A below-knee prosthesis must hang on the knee while the leg swings. This part makes that possible and is put in and taken out by the wearer.

- The socket's two wings leave 97 mm, enough for the knee to pass. Just above the condyles the knee is about 82 mm wide.
- Place: inside the inner wing, centred on the two holes, 232 mm above the socket's base and 96° round from its front. The wing curves round the knee and is 3.3 mm thick.
- The wing has two through holes of 8 mm, side by side, 20 mm apart.
- Load: 60 N downward pull in each swing.
- The part goes in after the limb, from above, and comes out by hand without tools. Nothing may stand out more than 0.5 mm on the outer face.
- It lies against the liner; sweat.
- 300 a year.

The gap has to shrink from 97 to 82 mm, so the wedge is 15 mm deep. It is polyurethane rubber of about 70 Shore A: soft against the knee, and elastic enough for its studs to spring into the wing.

- The back copies the wing's curve, so the wedge cannot rock.
- Two studs of 8.1 mm sit in the 8 mm holes with a light squeeze. Swing shears them with 60 / 103 mm² = 0.6 MPa. They are about 3 mm long and the middles of their ends lie within half a millimetre of the outer face, where a fingertip can press them back. But the ends are flat and the wing curves away from them: with studs 0.6 mm longer, the rear one's far edge stands out 0.9 mm, 0.4 more than allowed. At this length (`WEDGE_STUD` 2.4) it stands out 0.3 mm.
- A 1 mm chamfer on each stud helps it find its hole.
- The ridge's top lies above the middle. The long slope below rests on the condyle and spreads the pull; the short slope above keeps the part small.

It is pressed in a mould that parts round the rim of the back, with the studs in the core.

CAD program (build123d, mm):

```python
"""Knee wedge."""

from math import cos, radians, sin
from build123d import *

SOCKET_ROWS = (
    (0, -28, 28, 28, 2, 2),
    (4, -32, 32, 32, 2, 2),
    (10, -34, 34, 34, 2, 2),
    (20, -35, 35, 35, 2, 2),
    (32, -37, 37, 37, 2, 2),
    (48, -41, 41, 41, 2, 2),
    (64, -49, 49, 45, 2.1, 2),
    (80, -52, 51, 48, 2.2, 2),
    (96, -53, 51, 49, 2.2, 2),
    (112, -51, 51, 50, 2.3, 2),
    (128, -48, 52, 50, 2.3, 1.9),
    (144, -46, 53, 50, 2.4, 1.9),
    (160, -45, 53, 50, 2.4, 1.9),
    (176, -48, 53, 51, 2.4, 1.9),
    (192, -54, 53, 52, 2.4, 1.9),
    (208, -53, 58, 52, 2.4, 2),
    (224, -52, 59, 51, 2.4, 2.1),
    (240, -52, 58, 49, 2.4, 2.2),
    (256, -51, 57, 47, 2.4, 2.2),
    (272, -50, 56, 46, 2.4, 2.2),
)
KNEE_ROW = 15  # above the condyles the inner wing leans out as far as the outer one leans in, so the way in keeps the knee's width
LAMINATE_T = 2
SOCKET_WALL = 1.2
WEDGE_ANGLE, WEDGE_Z = 96, 232
WEDGE_ROWS = ((-4, 48, 36, -3), (3, 46, 31, -2), (8, 40, 23, -0.5), (12, 31, 14, 1), (14.3, 21, 7, 2), (15, 12, 3, 2))  # depth from the wall, length, height, rise
WEDGE_HOLE_D, WEDGE_GRIP, WEDGE_STUD, WEDGE_SPACING, WEDGE_LEAD = 8, 0.1, 2.4, 20, 1  # the studs are short, as the wing's outside curves away from their flat ends
BOND_LINE = 0.1
WING_T = LAMINATE_T + BOND_LINE + SOCKET_WALL
INNER_SIDE = [(row[3] if k <= KNEE_ROW else 2 * SOCKET_ROWS[KNEE_ROW][3] - row[3],) for k, row in enumerate(SOCKET_ROWS)]


def blend(rows, t, closed=False):
    """The row at t on the smooth curve that the guide rows pull along; an open curve ends in its first and last row."""
    k = int(t // 1) if closed else max(0, min(int(t), len(rows) - 2))
    f = t - k
    weights = ((1 - f) ** 3, 3 * f**3 - 6 * f**2 + 4, -3 * f**3 + 3 * f**2 + 3 * f + 1, f**3)
    if closed:
        near = [rows[(k + i) % len(rows)] for i in (-1, 0, 1, 2)]
    else:
        near = [[2 * a - b for a, b in zip(*rows[:2])], *rows, [2 * b - a for a, b in zip(*rows[-2:])]][k:k + 4]
    return [sum(w * v for w, v in zip(weights, column)) / 6 for column in zip(*near)]


def steps(start, end, count):
    return [start + (end - start) * k / count for k in range(count + 1)]


def oval(angle, a, b, fullness):
    """The point at that angle of an oval with half axes a and b; a fullness of 2 is an ellipse, more is squarer."""
    c, s = cos(radians(angle)), sin(radians(angle))
    r = (abs(c / a) ** fullness + abs(s / b) ** fullness) ** (-1 / fullness)
    return r * c, r * s


def socket_point(angle, row, inset=0):
    """A point of the socket's outside, or one so far inside it; the angle counts from the front."""
    z, back, front, half, n_back, n_front = blend(SOCKET_ROWS, row)
    reach, fullness = (front, n_front) if cos(radians(angle)) >= 0 else (-back, n_back)
    if sin(radians(angle)) > 0:
        half = blend(INNER_SIDE, row)[0]
    return Vector(*oval(angle, reach - inset, half - inset, fullness), z)


def socket_row(z):
    """Where that height lies among the rows."""
    row = 0
    for _ in range(60):
        row += (z - blend(SOCKET_ROWS, row)[0]) / 16
    return row


def wall_plane(angle, row, sunk):
    """A plane along the socket's wall, so far under its outside; its y points up the wall and its z out of the socket."""
    around = socket_point(angle + 1, row) - socket_point(angle - 1, row)
    outward = around.cross(socket_point(angle, row + 0.05) - socket_point(angle, row - 0.05)).normalized()
    return Plane(socket_point(angle, row) - outward * sunk, x_dir=around, z_dir=outward)


def wedge_plane():
    return wall_plane(WEDGE_ANGLE, socket_row(WEDGE_Z), WING_T)


def behind_wedge():
    """All that lies behind the knee wedge, which has its origin on the wing's inside: the wing, less the room of the studs."""
    _, length, height, _ = WEDGE_ROWS[0]
    seat, sections = wedge_plane(), []
    for z in steps(WEDGE_Z - height, WEDGE_Z + 0.8 * height, 10):
        with BuildLine() as section:
            wall = Spline(*[socket_point(angle, socket_row(z), WING_T) for angle in steps(WEDGE_ANGLE - length, WEDGE_ANGLE + length, 24)])
            Polyline(wall @ 0, wall @ 0 + (0, length, 0), wall @ 1 + (0, length, 0), wall @ 1)
        sections.append(seat.to_local_coords(Wire(section.edges())))
    with BuildPart() as studs:
        with GridLocations(WEDGE_SPACING, 0, 2, 1):
            Cylinder((WEDGE_HOLE_D + WEDGE_GRIP) / 2, 2 * WEDGE_STUD)
        chamfer(studs.edges().group_by(Axis.Z)[-1], WEDGE_LEAD)
    with BuildPart() as wing:
        add(Solid.make_loft(sections))
        add(studs.part, mode=Mode.SUBTRACT)
    return wing.part


def wedge_blank():
    """The wedge before the wing bounds it: a ridge with a long slope below, which lies on the condyle."""
    with BuildPart() as blank:
        for depth, length, height, rise in WEDGE_ROWS:
            with BuildSketch(Plane.XY.offset(-depth)), Locations((0, rise)):
                Ellipse(length / 2, height / 2)
        loft()
    return blank.part


with BuildPart() as wedge:
    add(wedge_blank())
    add(behind_wedge(), mode=Mode.SUBTRACT)

result = wedge.part
```
